- This lid closes the body of a small kit robot and carries its two bump switches. It comes off by hand to change the cells.
- Datum: the plane of the body's rims, on the centre line, at the lid's front edge.
- Body: trunking base, 24 mm wide. Outside each wall a rib stands 10.8 mm from the centre line; its underside is 3.6 mm below the rim. Under it the wall is 10.3 mm out, down to a ledge 5.2 mm below the rim. The base ends 41 mm back.
- In the front 12 mm, fittings inside the body keep its walls from flexing.
- Switches: one M2 screw each, 7 mm back and 7 mm either side of centre. Each is swung to its angle on that screw.
- Wires: four, 1.4 mm thick, pass down together 17 mm back on the centre line.
- The lid must not creep along the body.
- 300 a year, indoor use.

The base is standard trunking, so its own PVC lid fits without tooling. I saw it to 41 mm and drill it.

The lid's top is 1 mm thick and rests on the rims. Its 6 mm skirts carry barbs that hook under the ribs. The barb tips stand 10.1 mm from the centre line and the walls 10.3 mm, so each wall is sprung in by 0.2 mm. That grip stops the lid from sliding along. Squeezing the walls lets the barbs go.

At the front the walls can't give, so barbs there would neither snap in nor release. I mill them off over the first 12 mm and let the cut run out by 14.2 mm. Some 27 mm of full barb remains on each side.

Two 2.2 mm holes take the switch screws. One 4 mm hole passes all four wires, which bundle to about 3.4 mm.

CAD program (build123d, mm):

```python
"""Deck. z = 0 is its top face, 1 mm above the body's rims."""

from build123d import *

BODY_W = 24
WALL = 1
DECK_L, DECK_EDGE_R, FLANGE_H = 41, 1, 6
GROOVE, BARB_H, LEAD_IN, SNAP_PLAY = 0.5, 1.2, 0.8, 0.2
SNAP_GRIP = 0.2  # the barbs spring the walls in by this much, so that the deck can't slide along
BARB_FROM, BARB_RUN_OUT = 12, 3.2  # no barbs in front, where fittings inside the body keep the walls from giving
WIRE_HOLE_D, WIRE_HOLE_Y = 4, 17
SCREW_X, SCREW_Y, SCREW_HOLE_D = 7, 7, 2.2
SIDES = (1, -1)  # left, right
RIB_X = BODY_W / 2 - WALL - SNAP_PLAY
NECK_X = RIB_X - GROOVE


def both_sides(half):
    """A symmetric outline from its right half."""
    return [*half, *[(-x, y) for x, y in reversed(half)]]


def deck_outline():
    """Section of the trunking's lid, from its top. A squeeze on the channel's walls lets the barbs go."""
    out, inner, tip = BODY_W / 2, BODY_W / 2 - WALL, NECK_X - SNAP_GRIP
    return both_sides([(out, 0), (out, -FLANGE_H), (inner, -FLANGE_H), (tip, LEAD_IN - FLANGE_H),
                       (tip, BARB_H - FLANGE_H), (inner, BARB_H - FLANGE_H), (inner, -WALL)])


DECK_HOLES = [(0, WIRE_HOLE_Y, WIRE_HOLE_D), *[(s * SCREW_X, SCREW_Y, SCREW_HOLE_D) for s in SIDES]]

with BuildPart() as deck:
    with BuildSketch(Plane.XZ) as section:
        Polygon(*deck_outline(), align=None)
        fillet(section.vertices().group_by(Axis.Y)[-1], DECK_EDGE_R)
    extrude(amount=DECK_L, dir=(0, 1, 0))
    with BuildSketch(Plane.XY.offset(-FLANGE_H)):  # the barbs are milled away in front
        RectangleRounded(BODY_W - 2 * WALL, 2 * (BARB_FROM + BARB_RUN_OUT), BARB_RUN_OUT)
    extrude(amount=BARB_H, mode=Mode.SUBTRACT)
    for x, y, d in DECK_HOLES:
        with Locations((x, y, 0)):
            Hole(d / 2)

result = deck.part
```
